Each of two small motors stands on its own plate, 60 mm behind a frame plate, and four posts join the two. Design the post; we need eight a year.

Measure from the frame plate's back face. Both plates have round seats for the posts, 8.03 mm in diameter and 1.5 mm deep, on a 46 mm square, with a 4.5 mm clearance hole through the middle of each. The seats are cut together with the bores for shaft and motor, so the posts must centre the motor on the shaft.

A round flange of 56 mm diameter lies on the frame plate inside the four posts and stands 4 mm high. At one of the motors, a side plate of the frame stands 1.5 mm from two of the posts. The motor weighs 0.43 kg and gives 0.44 N m at most. The posts are in plain view, and someone must be able to hold them while tightening.

The load is slight: 0.44 N m shared by four posts, 32.5 mm from the axis, is 3.4 N each. Fit and length are what count.

The post is an 8 mm rod with 0.03 mm of play in its seats. It is 63 mm long: the 60 mm gap plus 1.5 mm in each seat. All posts must match in length, or the motor would tilt.

Each end has an M4 thread, 13 mm deep, for a screw through the plate. A smooth rod would turn with its screw, so two flats, 7 mm across and 8 mm long, take a spanner. They start 5 mm from the frame plate, just above the 4 mm flange. No jaw fits between the side plate and the two posts next to it: turn their flats square to that plate, and bring the spanner in from the other side.

I turn it from 303 stainless, which machines freely and stays bright uncoated, so no finish alters the fit. The ends have 0.3 mm chamfers to enter the seats.

The part in FreeCAD (millimetres):

```python
"""Motor post. z = 0 is its end in the frame plate's seat, 1.5 mm inside that plate's back face."""

import FreeCAD as App
import Part
from FreeCAD import Vector

EDGE = 0.3  # broken edges
POST_D = 8
POST_GAP = 60
POST_THREAD = 13
POST_SEAT = 1.5
POST_L = POST_GAP + 2 * POST_SEAT
POST_FLATS, POST_FLATS_L, POST_FLATS_Z = 7, 8, 10.5  # for a spanner


def tapped_rod(d, length, thread, depth):
    """A rod with a chamfer and a tapped hole at each end."""
    rod = Part.makeCylinder(d / 2, length)
    rod = rod.makeChamfer(EDGE, [e for e in rod.Edges if isinstance(e.Curve, Part.Circle)])
    holes = [
        Part.makeCylinder(thread / 2, depth, Vector(0, 0, z))
        for z in (0, length - depth)
    ]
    return rod.cut(holes)


post = tapped_rod(POST_D, POST_L, 4, POST_THREAD)
flats = [
    Part.makeBox(
        POST_D, POST_D, POST_FLATS_L,
        Vector(x, -POST_D / 2, POST_FLATS_Z - POST_FLATS_L / 2),
    )
    for x in (-POST_FLATS / 2 - POST_D, POST_FLATS / 2)
]
post = post.cut(flats)

result = post
Part.show(result)
```
